The head of a small upward-pointing robot holds a hot dog and joins the six sausages that push it about. It is handled by the public and gets greasy.

Datum: the centre, with z = 0 in the plane of the joint pins; sizes in mm.
- Three pairs of sausages arrive from below at 30, 150 and 270 degrees. Each is 14 thick, the two of a pair are 27 apart between centres, and a 2 mm cross pin holds them 25 from the centre. They swing 20 degrees sideways.
- The hot dog is 23 thick, 150 long and weighs up to 60 g. It is pushed on and pulled off by hand, and must not turn.
- A blunt M3 x 50 pan-head screw, threaded to its head and put in from below, spikes it. With the hot dog gone, its end may not touch a flat hand.
- A blow of 20 N comes straight down on the head.
- Below z = 0 there are 25 free at the centre.
- Three a year.

Forks, cup and screw seat are one PLA print, standing upright on the stem's end with support under the plate; at three a year nothing else pays. Each fork has three prongs round 19.5 mm gaps, which leave a straight sausage 2.75 mm on each side. The plate is 6.5 mm thick. A 20 N blow puts under 3 N on an outer prong, so its 5 mm width is ample.

The cup has a 23 mm bore, 32 mm deep. Six ribs, 1.6 mm high, bite into the hot dog and stop it turning; ramps under the rim lead it in.

The screw is the awkward part. Seated under the plate it would stand 43.5 mm above the floor, well over the rim. A stem, 8 mm thick and 15 mm long, lowers its head, so the point ends 3.5 mm below the rim. It slides through 3.4 mm in the stem and forms its own thread in a 2.5 mm hole in the floor. With the screw's head the stem reaches 20.7 mm below the pins, inside the 25 mm allowed.

The part in FreeCAD (millimetres):

```python
"""Platform. Three forks round a cup; the joint pins lie in z = 0."""

import math

import FreeCAD as App
import Part
from FreeCAD import Vector

M3_PRINTED = 3.4                      # clearance hole in printed pieces
SPIKE_L, SPIKE_PILOT = 50, 2.5
LEGS = (150, 270, 30)                 # the ways from the centre to the three pairs of sausages
WRIST_R = 25
PAIR = 27                             # between the two sausages of a pair
FORK_T, GAP_W, PRONG_W = 6.5, 19.5, 5    # the gap and the rounded prongs clear a sausage at its full swing
PRONG_R, BED_CHAMFER = 1.5, 1.2       # the prongs' edges; those that face the printer's bed are chamfered
MID_PRONG_W = PAIR - GAP_W
FORK_W = PAIR + GAP_W + 2 * PRONG_W
PIN_HOLE = 2.4
EDGE, LEAD_IN = 0.5, 0.4              # chamfers on printed edges and at the mouths of holes and pockets
PLATFORM_GAP_X, PLATFORM_PRONG_X, PLATFORM_MID_PRONG_X = 23, 31, 33
CUP_D, CUP_BORE, CUP_H, CUP_FACETS = 28, 23, 32, 20
CUP_RIBS, RIB_W, RIB_H, RIB_SUNK, RIB_RAMP = 6, 1.6, 1.6, 2, 6    # ribs in the bore bite into the hot dog and keep its aim
SPIKE_GUARD = 3.5                     # the spike ends so far under the rim, so that an empty cup still guards it
SPIKE_H = CUP_H - SPIKE_GUARD         # above the cup's floor
STEM_D, STEM_FILLET = 8, 2            # a stem under the floor guides the spike and seats its head
STEM_L = SPIKE_L - SPIKE_H - FORK_T
DOG_HEADING = -55
Z_AXIS = Vector(0, 0, 1)


def turned(angle, x, y, z=0):
    """A point or way, turned by that angle about the part's centre."""
    return App.Rotation(Z_AXIS, angle).multVec(Vector(x, y, z))


def fork(gap_x, prong_x, mid_prong_x, notch_r):
    """Three prongs along +x round two gaps, whose round ends have their centres at gap_x.

    The outline as arcs (x, y, radius, start angle, end angle), up to and with the rounded notch before the next fork.
    """
    back_r = GAP_W / 2 + PRONG_W
    back = turned(-60, gap_x, PAIR / 2)
    notch = turned(60, back.x + math.sqrt((back_r + notch_r) ** 2 - back.y ** 2), 0)
    notch_angle = math.degrees(math.atan2(notch.y - PAIR / 2, notch.x - gap_x))
    mid_r, tip_r = 0.45 * MID_PRONG_W, 0.4 * PRONG_W
    mid_x, mid_y = mid_prong_x - mid_r, MID_PRONG_W / 2 - mid_r
    tip_x, tip_outer_y, tip_inner_y = prong_x - tip_r, FORK_W / 2 - tip_r, FORK_W / 2 - PRONG_W + tip_r
    return [
        (gap_x, -PAIR / 2, back_r, -notch_angle, -90),
        (tip_x, -tip_outer_y, tip_r, -90, 0),
        (tip_x, -tip_inner_y, tip_r, 0, 90),
        (gap_x, -PAIR / 2, GAP_W / 2, -90, -270),
        (mid_x, -mid_y, mid_r, -90, 0),
        (mid_x, mid_y, mid_r, 0, 90),
        (gap_x, PAIR / 2, GAP_W / 2, -90, -270),
        (tip_x, tip_inner_y, tip_r, -90, 0),
        (tip_x, tip_outer_y, tip_r, 0, 90),
        (gap_x, PAIR / 2, back_r, 90, notch_angle),
        (notch.x, notch.y, notch_r, notch_angle - 180, -60 - notch_angle),
    ]


def pin_hole():
    """Along y through the three prongs, with a lead-in on the +y side of each."""
    hole = Part.makeCylinder(PIN_HOLE / 2, FORK_W, Vector(0, -FORK_W / 2, 0), Vector(0, 1, 0))
    lead_ins = [Part.makeCone(PIN_HOLE / 2 + LEAD_IN, PIN_HOLE / 2, LEAD_IN, Vector(0, y, 0), Vector(0, -1, 0))
                for y in (FORK_W / 2, MID_PRONG_W / 2, PRONG_W - FORK_W / 2)]
    return hole.multiFuse(lead_ins)


def cup_ribs(width, height):
    """Upright on the cup's floor, z = 0; each runs out in a ramp under the rim, which leads the hot dog in."""
    wall, top = CUP_BORE / 2 + EDGE, CUP_H - RIB_SUNK
    points = [(CUP_BORE / 2 - height, 0), (wall, 0), (wall, top), (CUP_BORE / 2 - height, top - RIB_RAMP)]
    profile = Part.makePolygon([Vector(x, -width / 2, z) for x, z in points + points[:1]])
    rib = Part.Face(profile).extrude(Vector(0, width, 0))
    return [rib.rotated(Vector(), Z_AXIS, i * 360 / CUP_RIBS) for i in range(CUP_RIBS)]


# the plate
arcs = []
for leg in LEGS:
    for x, y, r, start, end in fork(PLATFORM_GAP_X, PLATFORM_PRONG_X, PLATFORM_MID_PRONG_X, 2):
        angles = [math.radians(a) for a in (start, (start + end) / 2, end)]
        arcs.append([turned(leg, x + r * math.cos(a), y + r * math.sin(a), -FORK_T / 2) for a in angles])
edges = []
for i, (start, middle, end) in enumerate(arcs):
    edges.append(Part.Arc(start, middle, end).toShape())
    following = arcs[(i + 1) % len(arcs)][0]
    if end.distanceToPoint(following) > 1e-6:
        edges.append(Part.LineSegment(end, following).toShape())
platform = Part.Face(Part.Wire(edges)).extrude(Vector(0, 0, FORK_T))
platform = platform.makeFillet(PRONG_R, [e for e in platform.Edges if e.CenterOfMass.z > FORK_T / 2 - 0.01])
platform = platform.makeChamfer(BED_CHAMFER, [e for e in platform.Edges if e.CenterOfMass.z < -FORK_T / 2 + 0.01])

# the cup is faceted outside
rim_z = FORK_T / 2 + CUP_H
facets = Part.makePolygon([turned(i * 360 / CUP_FACETS, CUP_D / 2, 0) for i in range(CUP_FACETS)]
                          + [Vector(CUP_D / 2, 0, 0)])
cup = Part.Face(facets).extrude(Vector(0, 0, rim_z))
cup = cup.cut(Part.makeCylinder(CUP_BORE / 2, rim_z))
cup = cup.makeChamfer(EDGE, [e for e in cup.Edges
                             if isinstance(e.Curve, Part.Circle) and e.CenterOfMass.z > rim_z - 0.01])
platform = platform.fuse(cup).removeSplitter()
ribs = [rib.rotated(Vector(), Z_AXIS, DOG_HEADING).translated(Vector(0, 0, FORK_T / 2))
        for rib in cup_ribs(RIB_W, RIB_H)]
platform = platform.multiFuse(ribs).removeSplitter()

stem = Part.makeCylinder(STEM_D / 2, STEM_L, Vector(0, 0, -FORK_T / 2 - STEM_L))
platform = platform.fuse(stem).removeSplitter()
stem_root = Vector(0, 0, -FORK_T / 2)
platform = platform.makeFillet(STEM_FILLET, [e for e in platform.Edges
                                             if e.CenterOfMass.distanceToPoint(stem_root) < 0.01])

# the spike slides through the stem, and bites in the floor
stem_z, floor_z = -FORK_T / 2 - STEM_L, -FORK_T / 2
spike_profile = [
    (0, stem_z),
    (M3_PRINTED / 2 + LEAD_IN, stem_z),
    (M3_PRINTED / 2, stem_z + LEAD_IN),
    (M3_PRINTED / 2, floor_z),
    (SPIKE_PILOT / 2, floor_z + (M3_PRINTED - SPIKE_PILOT) / 2),
    (SPIKE_PILOT / 2, FORK_T / 2),
    (0, FORK_T / 2),
    (0, stem_z),
]
spike_hole = Part.Face(Part.makePolygon([Vector(x, 0, z) for x, z in spike_profile])).revolve(Vector(), Z_AXIS, 360)
platform = platform.cut(spike_hole)

for leg in LEGS:
    platform = platform.cut(pin_hole().translated(Vector(WRIST_R, 0, 0)).rotated(Vector(), Z_AXIS, leg))

result = platform
Part.show(result)
```
